- Job: close the underside of a banknote counter's display housing, and keep stray notes, up to 160 mm wide, from being drawn back into the exit rollers.
- Datum: x from the middle, y rearward, z up from the table.
- Display board: its underside is tilted 29°, rising to the rear. Three of its screw points are free for this part, at (x, y, z) = (-73, -35.1, 137.8), (66, -35.1, 137.8) and (1, -3.6, 155.3), with their axes square to the board. The board is 1.6 mm thick, and the housing's bosses stand above it.
- Housing: its front wall's inner face is at y = -56 in the middle and curves back to -47 at the ends. Its front rim is at z = 129.
- Side plates: inner faces at x = ±94. The board's leads leave through a rubber grommet in the left one, at y = 26, z = 128; its flange is 23 mm across and stands 2 mm inward.
- Exit rollers: 36 mm across, axis at y = 13.3, z = 101.5, tyres over x = ±48.5.
- Indoor use, paper dust; 30,000 a year.

One ABS moulding does both jobs: a 2 mm plate shuts the housing, and a blade below it turns the notes away.

The plate lies level at z = 129, flush with the front rim, and ends 0.5 mm short of each side plate. Three hollow cups rise from it to the board. Each has a 2 mm floor with a 3.2 mm hole, so one tapping screw clamps cup and board against the housing's boss. The screw heads sink into the cups.

The blade is 180 mm wide, more than the widest note. It thins from 2 mm to about 1.5 mm and ends 2.3 mm from the exit tyres, close enough to bar a note's edge without touching the rubber.

Blade and cups both lean at the board's 29°. The whole part therefore leaves its mould along the screw axes, without slides.

The part in FreeCAD (millimetres):

```python
"""Pod bottom. Shuts in the display board and its leads; the blade turns stray notes away from the exit tyres."""

from math import radians, tan
import FreeCAD as App
import Part
from FreeCAD import Vector

WALL = 2.5
DRAFT = 1
INSIDE = 94
HALF = INSIDE - 0.5
POD_TILT = 29
TILT = App.Rotation(Vector(1, 0, 0), POD_TILT)
POD = App.Placement(Vector(0, -42.5, 146), TILT)  # face of the display pod
POD_HALF = 90
LIP_Y = -58.5
LIP_R = 510
PCB = 1.6
PANEL_DEPTH = 9.15
PANEL_SCREWS = [(x, v) for x in (-73, 1, 66) for v in (2.5, 38.5)]
LID_SCREWS, LID_Z, LID_T, LID_REAR = [PANEL_SCREWS[k] for k in (0, 3, 4)], 129, 2, 19  # the pod's bottom
DEFLECTOR = App.Placement(Vector(0, -16, LID_Z), TILT)
DEFLECTOR_L = 21.5  # ends 2.3 from the exit tyres


def post(d, start, end):
    """A round boss along z, d across at its end, with draft."""
    length = end - start
    return Part.makeCone(d / 2 + length * tan(radians(DRAFT)), d / 2, length, Vector(0, 0, start))


def lid_cups(d, depth):
    cup = post(d, -50, -PANEL_DEPTH - PCB - depth)
    cups = Part.makeCompound([cup.translated(Vector(x, v, 0)) for x, v in LID_SCREWS])
    cups.Placement = POD
    return cups


def blade_section(inset, r, z):
    x, y = POD_HALF - inset - r, 1 - inset - r
    centres = [(x, y), (-x, y), (-x, -y), (x, -y)]
    arcs = [
        Part.makeCircle(r, Vector(cx, cy, z), Vector(0, 0, 1), 90 * k, 90 * (k + 1))
        for k, (cx, cy) in enumerate(centres)
    ]
    edges = []
    for arc, following in zip(arcs, arcs[1:] + arcs[:1]):
        start = arc.valueAt(arc.LastParameter)
        end = following.valueAt(following.FirstParameter)
        edges += [arc, Part.makeLine(start, end)]
    return Part.Wire(edges)


half = [(HALF, -70), (HALF, 8), (70, LID_REAR)]
outline = [Vector(x, y, LID_Z) for x, y in [*half, *((-x, y) for x, y in half[::-1])]]
plate = Part.Face(Part.makePolygon(outline + outline[:1])).extrude(Vector(0, 0, LID_T))
rear_corners = [e for e in plate.Edges if e.BoundBox.ZLength > LID_T / 2 and e.BoundBox.YMin > 0]
plate = plate.makeFillet(3, rear_corners)
lip = Part.makeCylinder(LIP_R - WALL - 0.3, 100, Vector(0, LIP_Y + LIP_R, 100))
above = Part.makeBox(400, 400, 100, Vector(-200, -200, LID_Z))
screw_holes = Part.makeCompound([Part.makeCylinder(3.2 / 2, 20, Vector(x, v, -20)) for x, v in LID_SCREWS])
screw_holes.Placement = POD

inset = (DEFLECTOR_L + 1.2) * tan(radians(0.6))
deflector = Part.makeLoft(
    [
        blade_section(0, 0.6, 1.2),
        blade_section(inset, max(0.6 - inset, 0.4), -DEFLECTOR_L),
    ],
    True,
    True,
)
deflector.Placement = DEFLECTOR

result = (
    plate.common(lip)
    .fuse(lid_cups(10, 0))
    .common(above)
    .cut(lid_cups(6.4, LID_T))
    .cut(screw_holes)
    .fuse(deflector)
    .removeSplitter()
)
Part.show(result)
```
